The first gear of a small toy drive sits on the motor's knurled 2 mm shaft, which ends 9.5 mm from the motor's face, and must turn a nylon crown gear at a third of the motor's speed. The crown has 24 teeth of module 0.5 and 20° pressure angle; its axis crosses the shaft's at right angles 14 mm from the motor's face, its teeth lie 7.25 to 8.15 mm from that face, with tips 1.65 mm and roots 2.8 mm off the shaft's axis, and its hub has a radius of 2.75 mm. The motor runs at 6,200 to 8,100 rpm and gives about 1 mN m before a clutch further on slips; 200,000 a year.

A third of the speed against 24 teeth means 8 teeth. So few would be badly undercut, so the profile is shifted outward by 0.3 module. That leaves 0.55 mm of plastic between the tooth roots and the bore.

The tips are held to a diameter of 5.2 mm, which keeps 0.2 mm to the crown's roots. The pinion's own roots clear the crown's tips by about 0.1 mm.

Acetal runs quietly on nylon. At 1 mN m the teeth carry only 1 / 2 = 0.5 N, so moulded teeth are ample.

The bore is 1.95 mm and is pressed over the knurl. It is blind: a cap 0.8 mm thick meets the shaft's end, so the press needs no gauge. The pinion is 5.5 mm long and then reaches from 4.8 to 10.3 mm off the motor. It spans the crown's teeth and stops about 0.9 mm short of the hub. The mould fills through the middle of the cap, which keeps the teeth round.

CAD program (OpenSCAD, mm):

```openscad
// Motor pinion. Z = 0 is its open end, 4.8 mm from the motor's face, and Z points away from the motor.

$fn = 96;
eps = 0.01;

GEAR_LEAD = 0.3;  // of the bores in the drive
MODULE = 0.5;
PRESSURE = 20;
BACKLASH = 0.05;
STAGES = [[8, 24], [8, 28], [10, 30], [10, 32]];  // pinion, wheel
// the motor's pinion is pressed on until its cap meets the shaft
PINION_SHIFT = 0.3;
PINION_REACH = 1.2;
PINION_LONG = 5.5;
PINION_CAP = 0.8;
PRESS = 0.05;  // the bore is this much smaller than the shaft, and grips its knurl
MOTOR_SHAFT = [2, 9.5];
FLANK_STEPS = 12;

function polar(radius, angle) = radius * [cos(angle), sin(angle)];

function involute(a) = tan(a) * 180 / PI - a;

// Points of the arc from a through b to c, which is less than a half circle.
function arc(a, b, c, steps = FLANK_STEPS) =
    let (
        u = b - a,
        v = c - a,
        centre = a + [v.y * (u * u) - u.y * (v * v), u.x * (v * v) - v.x * (u * u)] / (2 * cross(u, v)),
        r = norm(a - centre),
        start = atan2(a.y - centre.y, a.x - centre.x),
        end = atan2(c.y - centre.y, c.x - centre.x),
        sweep = (end - start + 540) % 360 - 180
    )
    [for (i = [0:steps]) centre + polar(r, start + sweep * i / steps)];

// A hole that has size d behind its chamfered mouth.
module bore(d, mouth, floor, lead) {
    rotate_extrude()
        polygon([
            [0, mouth - eps],
            [d / 2 + lead, mouth - eps],
            [d / 2 + lead, mouth],
            [d / 2, mouth + lead],
            [d / 2, floor],
            [0, floor]
        ]);
}

// An involute gear with a tooth on +X. Pinions are shifted out, and their wheels in.
module teeth(count, shift, reach) {
    pitch = MODULE * count / 2;
    base = pitch * cos(PRESSURE);
    tip = pitch + MODULE * min(1 + shift, reach);
    root = pitch - MODULE * (1.25 - shift);
    low = max(base, root) + 0.02;
    mid = (max(base, root) + tip) / 2;

    function half(r) =
        (MODULE * (PI / 2 + 2 * shift * tan(PRESSURE)) - BACKLASH) / (2 * pitch) * 180 / PI
        + involute(PRESSURE) - involute(acos(min(base / r, 1)));

    polygon([
        for (k = [0:count - 1])
            let (middle = 360 * k / count)
            each concat(
                [polar(root, middle - half(root))],
                arc(polar(low, middle - half(low)), polar(mid, middle - half(mid)), polar(tip, middle - half(tip))),
                arc(polar(tip, middle + half(tip)), polar(mid, middle + half(mid)), polar(low, middle + half(low))),
                [polar(root, middle + half(root))]
            )
    ]);
}

module pinion() {
    difference() {
        linear_extrude(PINION_LONG)
            teeth(STAGES[0][0], PINION_SHIFT, PINION_REACH);
        bore(MOTOR_SHAFT[0] - PRESS, 0, PINION_LONG - PINION_CAP, GEAR_LEAD);
    }
}

pinion();
```
